Two ultrasonic sensors look straight ahead from the slanted front of a floor scrubber, each in a housing of its own, so 800 housings are needed a year. The sensor has an oblong face of 46 x 24 mm with round ends, on a flange of 51 x 29 mm that is 14 mm deep; its face should end 1 mm in front of the housing. The housing passes an opening of 70.2 x 42.2 mm, also with round ends, whose middle lies 3 mm outboard of the sensor's. Measured back from the housing's front, the shell's outside lies about 9 mm behind at the inboard end and 50 mm at the outboard end, and its wall, of ABS, takes up some 4 mm more. Knocks and splash water are to be expected.

The shell falls away sideways, so the housing must bridge a wedge. I make it 56 mm deep, which brings its rear edge just past the inside of the wall at the outboard end, where it can be bonded from behind.

At 800 a year a small mould pays, and ABS bonds to the shell. The housing is a cup with 2 mm walls, open at the back and drafted by 1 degree, so the tool needs no slides. The same piece, turned half round, serves the other side.

Its root is 70 x 42 mm and fills the opening with 0.1 mm to spare all round. The draft widens this gap to 0.9 mm at the inboard end, where the shell lies furthest forward, so the adhesive must fill it all round to keep splash water out. Toward the front it narrows at 15 degrees to 60 x 36 mm. Because the root is offset by 3 mm, the flare is largest at the outboard end, where the housing stands out furthest. The front edge is rounded to 3 mm for knocks. The window leaves 0.3 mm round the sensor, whose flange seats on the inside of the front wall and is bonded there all round, which holds the sensor and seals the window.

The model, in CadQuery:

```python
"""Pod. Its open back lies on z = 0 and its front at z = 56; x points outboard from the sensor's middle."""

import math
import cadquery as cq


def cos(degrees):
    return math.cos(math.radians(degrees))


def tan(degrees):
    return math.tan(math.radians(degrees))


POD_SIZE = (60, 36)
POD_DEPTH = 56
POD_WALL = 2
SONAR_FACE = (46, 24)
POD_BASE, POD_SHIFT, POD_FLARE = (70, 42), 3, 15  # each pod flares toward the shell, most at its outer end


def oval(size, more=0):
    """Length and width of a slot grown by more on every side."""
    return size[0] + 2 * more, size[1] + 2 * more


def pod_form(wall):
    height = POD_DEPTH - wall
    base = (
        cq.Workplane("XY", origin=(POD_SHIFT, 0, 0))
        .slot2D(*oval(POD_BASE, -wall))
        .workplane(offset=POD_DEPTH)
        .slot2D(*oval(POD_BASE, -wall - POD_DEPTH * tan(1)))
        .loft(ruled=True)
    )
    flare = (
        cq.Workplane("XY")
        .slot2D(*oval(POD_SIZE, POD_DEPTH * tan(POD_FLARE) - wall / cos(POD_FLARE)))
        .workplane(offset=height)
        .slot2D(*oval(POD_SIZE, wall * tan(POD_FLARE) - wall / cos(POD_FLARE)))
        .loft(ruled=True)
    )
    return base.intersect(flare).faces(">Z").edges().fillet(3 - wall)


def make_pod():
    sonar = (
        cq.Workplane("XY", origin=(0, 0, POD_DEPTH - 5))
        .slot2D(*oval(SONAR_FACE, 0.3))
        .extrude(6)
    )
    return pod_form(0).cut(pod_form(POD_WALL)).cut(sonar)


result = make_pod()
```
